Background: a flow meter's magnet has a core above and one below its measuring tube. Two identical pieces, one turned half round the pipe's axis from the other, close the flux path between the cores. They also take the thrust of two electrodes at the sides.

Heights and side distances are from the pipe's axis:
- The cores end 20.15 mm above and below, each with an M3 thread.
- The electrode retainers end 13.5 mm to each side, with 4.4 mm sleeves running on outward. This distance varies by a few tenths.
- Each retainer pushes outward with 55 N in the pressure test.
- Plastic blocks on the coils stand 8.3 mm along the pipe from the cores' axis.
- Total flux is about 3 µWb, reversing 25 times a second. Dew is possible.
- 4,000 pieces a year.

I make each half a U of 1.5 mm DC01, laser cut and bent, then annealed for easy magnetising and zinc plated. It is 16 mm wide to pass the coil blocks. Even at the sleeve's hole it keeps 16.5 mm² for half the flux, under 0.1 T.

The legs differ: one lies on its core at 20.15 mm, the other at 21.65 mm, over the mate's leg. Both run 6 mm past the middle, so the halves overlap by 12 mm and one screw at each core clamps both.

The screw holes are 4 mm for M3. Each half can thus slide 0.5 mm either way and be set hard against its retainer before tightening. The sleeve's hole is 5 mm.

With stiff corners the 55 N bends the 42 mm upright by about 55 × 42 / 8 = 290 N·mm. On the 11 × 1.5 mm left beside the hole that is 70 MPa, which annealed steel carries. The inner bend radius equals the thickness.

The part in build123d (millimetres):

```python
"""Yoke half. One leg lies on a core, the other laps over the second half."""

from build123d import *

TUBE_WALL = 3
THROAT_H = 9
TUBE_FLAT = THROAT_H / 2 + TUBE_WALL
BOSS_Y = 11
HEAD_T = 1
RETAINER_D, RETAINER_T = 5, 1.5
IRON_T = 1.5
SHOE_BED = 0.15
CORE_L = 11
CORE_Z = TUBE_FLAT + SHOE_BED + IRON_T
YOKE_W, YOKE_LAP, YOKE_HOLE = 16, 6, 4  # the wide holes let each half be set against its retainer
YOKE_Y, YOKE_Z = BOSS_Y + HEAD_T + RETAINER_T, CORE_Z + CORE_L

low = -YOKE_Z - IRON_T
with BuildPart() as yoke:
    with BuildSketch(Plane.YZ):
        with BuildLine():
            FilletPolyline((YOKE_LAP, YOKE_Z), (-YOKE_Y, YOKE_Z), (-YOKE_Y, low), (YOKE_LAP, low), radius=IRON_T)
            offset(amount=IRON_T, side=Side.RIGHT)
        make_face()
    extrude(amount=YOKE_W / 2, both=True)
    Hole(YOKE_HOLE / 2)
    with Locations(Plane.XZ):
        Hole(RETAINER_D / 2)

result = yoke.part
```
